The stump of an above-knee amputee sits in a soft liner, 2 mm thick. A stiff outer shell must carry the wearer on the leg below.

- Shape: each shell follows one wearer's plaster cast with the liner on it, and the cup round its lower end. 2,000 a year, no two alike.
- Load: 1,335 N downward and 218 N m of bending at the lower end.
- Datum: the middle of the flat lower end, x to the right, z up. A metal cup, 16 mm high, is bonded inside. Four 12 mm bosses on it pass through the end on a 36 mm square, turned 38°.
- A suction valve with a 24 mm neck sits at (31, -42.5, 39.5) mm. It needs a flat seat facing -y, turned 34° toward +x and 10° down.
- On the -y side the wall must yield where the thigh muscle swells.
- Sweat and daily handling.

No two shells are alike, so a mould for each is out of the question. Polycarbonate sheet is vacuum formed over the wearer's own cast, with the liner in place to give the fit and a dummy of the cup, without its bosses, on the end to leave the cup its room, then trimmed on the mill.

The wall is 3.5 mm. At the cup's rim the shell is about 96 mm across, and its radius to the middle of the wall is 46 mm; 218 N m over π x 46² x 3.5 mm³ is 9.4 MPa, and 1,335 N over 2π x 46 x 3.5 mm² adds 1.3 MPa. The sum, about 11 MPa, is well below the roughly 60 MPa at which polycarbonate yields, but that margin is for single loads: over millions of them it bears only about 7 MPa. With this load at every step the shell as drawn would crack in time, so it misses the need. It must be laid up from glass cloth and epoxy instead, over the same cast, liner and dummy and with the same 3.5 mm wall; that bears about 50 MPa over millions of loads, more than four times the sum. It is also some seven times as stiff as polycarbonate, so the tongue in the window must be laid up only about 1.8 mm thick, to bend as easily as before. The stress is higher beside the window and the valve's hole, and is to be tested there, under the full load and under millions of steps.

A U-shaped window on the -y side runs from about 55 to 249 mm up. It leaves a tongue that hangs from above and can bend outward with the muscle, while the rest of the wall carries the load.

Four 13 mm holes let the cup's bosses through with 0.5 mm all round, so the screws clamp metal and never the plastic. The valve gets a flat on the wall and a 24 mm hole. The rim is cut to the wearer's line.

CAD program (FreeCAD, mm):

```python
"""Socket frame."""

import math

import FreeCAD as App
import Part
from FreeCAD import Vector

SOCKET_ROWS = [(-15, -16, 16, 16, 2.8), (0, -34, 34, 34, 2.8), (5, -40, 40, 40, 2.6), (18, -51, 49, 48, 2.3), (42, -60, 56, 55, 2.1), (80, -66, 60, 59, 2.1), (132, -72, 62, 63, 2.1), (183, -82, 63, 67, 2.1),
               (226, -93, 61.5, 70, 2.1), (258, -101, 60.5, 73, 2.2), (276, -104, 64, 75, 2.2), (294, -106, 76, 77, 2.2), (325, -108.5, 86, 79, 2.2), (425, -116.5, 91, 83, 2.2)]
SOCKET_CENTRE = -20  # the rim's heights stand every 10 degrees round this x
FRAME_RIM = [317, 319, 322, 329, 337, 344, 350, 355, 360, 364, 368, 372, 375, 377, 378, 377, 373, 365, 351, 322, 293, 281, 277, 279, 283, 285, 280, 265, 247, 240, 244, 258, 271, 280, 293, 310]
SOCKET_WINDOW = [(-76, 249), (-83, 246), (-85.5, 237), (-82, 215), (-68, 150), (-61, 101), (-56, 72), (-46, 58), (-26, 55), (2, 59), (21, 67), (28, 85), (27, 138), (24, 188), (18, 208), (4, 214),
                 (-12, 209), (-20, 193), (-17, 156), (-11, 110), (-14, 95), (-23, 90), (-33, 96), (-42, 125), (-53, 180), (-60, 224), (-68, 244)]
SOCKET_WALL = 3.5
PLATE_HOLES = 36
ANCHOR_BOSS_D = 12
VALVE_AT, VALVE_TURN, VALVE_DIP, VALVE_HOLE = Vector(31, -42.5, 39.5), 34, 10, 24
SOCKET_TURN = 38


def eased(rows, count):
    """Rows at even steps, on curves that pass through the given ones and never overshoot them."""
    steps = [max(abs(v - u) for u, v in zip(a, b)) ** 0.75 for a, b in zip(rows, rows[1:])]
    rates = [[(v - u) / h for u, v in zip(a, b)] for a, b, h in zip(rows, rows[1:], steps)]
    slopes = [rates[0], *([2 * p * q / (p + q) if p * q > 0 else 0 for p, q in zip(a, b)] for a, b in zip(rates, rates[1:])), rates[-1]]
    out = []
    for i in range(count):
        s, k = i * sum(steps) / (count - 1), 0
        while k < len(steps) - 1 and s > steps[k]:
            s, k = s - steps[k], k + 1
        t, h = s / steps[k], steps[k]
        out.append([(1 + 2 * t) * (1 - t) ** 2 * a + t * (1 - t) ** 2 * h * p + t * t * (3 - 2 * t) * b + t * t * (t - 1) * h * q
                    for a, b, p, q in zip(rows[k], rows[k + 1], slopes[k], slopes[k + 1])])
    return out


def distances(points):
    """The way run along the points, at each of them."""
    run = [0.0]
    for a, b in zip(points, points[1:]):
        run.append(run[-1] + math.dist(a, b))
    return run


def oval(z, back, front, half, mid, n_back, n_front, count=16):
    """A level section, widest at x = mid. n is how full it is: 2 an ellipse, 5 nearly square."""
    fine = []
    for k in range(241):
        c, s = math.cos(k * math.pi / 240), abs(math.sin(k * math.pi / 240)) * (k < 240)
        end, n = (front, n_front) if c > 0 else (back, n_back)
        r = (abs(c) ** n + s ** n) ** (-1 / n)
        fine.append((mid + (end - mid) * r * abs(c), half * r * s))
    run = distances(fine)
    side = []
    for k in range(1, count):
        s = run[-1] * k / count
        i = sum(r <= s for r in run) - 1
        side.append([a + (b - a) * (s - run[i]) / (run[i + 1] - run[i]) for a, b in zip(fine[i], fine[i + 1])])
    return [Vector(x, y, z) for x, y in [fine[-1], *((x, -y) for x, y in side[::-1]), fine[0], *side]]


def loop(points, parameters=None):
    """A smooth closed curve through the points."""
    curve = Part.BSplineCurve()
    curve.interpolate(Points=points, PeriodicFlag=True, Parameters=parameters or [float(k) for k in range(len(points) + 1)])
    return curve


def sculpt(rings, inset=0.0):
    """A loft through rings that rise along z, moved inward by inset. Its ends run past the skin."""
    moved = []
    for i, ring in enumerate(rings):
        below, above, row = rings[max(i - 1, 0)], rings[min(i + 1, len(rings) - 1)], []
        for j, p in enumerate(ring):
            q = p - (ring[(j + 1) % len(ring)] - ring[j - 1]).cross(above[j] - below[j]).normalize() * inset
            if i in (0, len(rings) - 1):
                q = Vector(q.x, q.y, p.z + (1 if i else -1) * abs(inset) / 3)
            row.append(q)
        moved.append(row)
    return Part.makeLoft([Part.Wire([loop(row).toShape()]) for row in moved], True, False, False, 8)


def above_rim(heights, centre, inner=30, outer=150):
    """All that lies above a rim whose heights are given at even angles round the centre."""
    def ring(r):
        turns = [2 * math.pi * k / len(heights) for k in range(len(heights))]
        return loop([Vector(centre + r * math.cos(t), r * math.sin(t), z) for t, z in zip(turns, heights)])
    return ring(inner).makeRuledSurface(ring(outer)).toShape().extrude(Vector(0, 0, 250))


def socket_skin(inset=0.0):
    skin = sculpt([oval(z, x0, x1, half, (x0 + x1) / 2, n, n) for z, x0, x1, half, n in eased(SOCKET_ROWS, 34)], inset)
    below = Part.makeBox(400, 400, 100, Vector(-200, -200, inset - 100))
    beyond_valve = Part.makeCylinder(500, 200, VALVE_AT - VALVE_NORMAL * inset, VALVE_NORMAL)
    return skin.cut(below).cut(beyond_valve)


def bore(at, normal, d, depth, over=0.0):
    """A hole with a flat floor that goes into a plane."""
    return Part.makeCylinder(d / 2, depth + over, at + normal * over, normal * -1)


VALVE_NORMAL = (App.Rotation(Vector(0, 0, 1), VALVE_TURN) * App.Rotation(Vector(1, 0, 0), VALVE_DIP)).multVec(Vector(0, -1, 0))
SOCKET_HOLES = [(i * PLATE_HOLES / 2, j * PLATE_HOLES / 2) for i in (1, -1) for j in (1, -1)]


def socket_window():
    pitch = distances([*SOCKET_WINDOW, SOCKET_WINDOW[0]])
    outline = Part.Wire([loop([Vector(x, -10, z) for x, z in SOCKET_WINDOW], pitch).toShape()])
    return Part.makeLoft([outline, outline.translated(Vector(0, -135, 0))], True, True)


socket_turn = App.Rotation(Vector(0, 0, 1), SOCKET_TURN)
SOCKET_SCREWS = [socket_turn.multVec(Vector(x, y, SOCKET_WALL)) for x, y in SOCKET_HOLES]

frame = socket_skin()
frame = frame.cut(above_rim(FRAME_RIM, SOCKET_CENTRE))
frame = frame.cut(socket_window())
frame = frame.cut(socket_skin(SOCKET_WALL))
frame = frame.cut([bore(VALVE_AT, VALVE_NORMAL, VALVE_HOLE, 12, over=5),
                   *(bore(at, Vector(0, 0, 1), ANCHOR_BOSS_D + 1, 6, over=1) for at in SOCKET_SCREWS)])

result = frame
Part.show(result)
```
